A rubber track with steel cross bars is driven by this toothed piece, whose shaft turns at 232 rpm when the machine runs at 6 km/h and gives 198 N m at peak. The bars are 72 mm apart, and the track's cord lies 8 mm under its inner face. Between the bars are windows 24 mm across the track and 38 mm along it, and rows of guide horns stand 13 mm either side of the track's centre line. The piece sits on a mild steel hub with a 46 mm seat and a 54 mm shoulder. Sand and stones get between teeth and track. Yearly need: 600 pieces.

6 km/h at 232 rpm is 431 mm a turn, which is six bars of 72 mm, so there are six teeth. The bars sit on the root circle between them. Its radius is 6 × 72 / 2π less the cord's 8 mm, or 60.75 mm.

Grit wears the flanks long before load matters: 198 N m pulls with 2,880 N, and a tooth 32 mm wide at its root hardly feels that. So I cut the piece by laser from 20 mm wear plate of 450 HB, which needs no hardening afterwards. Its thickness leaves 2 mm each side in the window and 3 mm to the horns.

The teeth taper from 32 to 16 mm, to enter and leave the windows freely, and end at a radius of 77 mm. Corners have a 4 mm radius. The 46.3 mm hole slips over the hub's seat, and the plate is preheated and welded against the shoulder, since steel this hard can crack beside a cold weld.

The model, in CadQuery:

```python
"""Sprocket. Six teeth, the first along +x; the track's cross bars sit on the root circle between them."""

import math
import cadquery as cq

TRACK_PITCH = 72
CORD = 8
TEETH = 6
SPROCKET_ROOT_R = TEETH * TRACK_PITCH / (2 * math.pi) - CORD
SPROCKET_TIP_R, SPROCKET_T, TOOTH_ROOT, TOOTH_TIP = 77, 20, 32, 16
SPROCKET_HUB_D = 46

root = math.sqrt(SPROCKET_ROOT_R**2 - (TOOTH_ROOT / 2) ** 2)


def turned(x, y, teeth):
    """The point (x, y) turned about the axis by a number of tooth spacings."""
    a = 2 * math.pi * teeth / TEETH
    return (x * math.cos(a) - y * math.sin(a), x * math.sin(a) + y * math.cos(a))


outline = cq.Workplane("XY").moveTo(root, -TOOTH_ROOT / 2)
for i in range(TEETH):
    outline = (
        outline.lineTo(*turned(SPROCKET_TIP_R, -TOOTH_TIP / 2, i))
        .lineTo(*turned(SPROCKET_TIP_R, TOOTH_TIP / 2, i))
        .lineTo(*turned(root, TOOTH_ROOT / 2, i))
        .threePointArc(turned(SPROCKET_ROOT_R, 0, i + 0.5), turned(root, -TOOTH_ROOT / 2, i + 1))
    )

sprocket = (
    outline.close()
    .extrude(SPROCKET_T)
    .edges("|Z")
    .fillet(4)
    .faces(">Z")
    .workplane(origin=(0, 0, 0))
    .hole(SPROCKET_HUB_D + 2 * 0.15)
)

result = sprocket
```
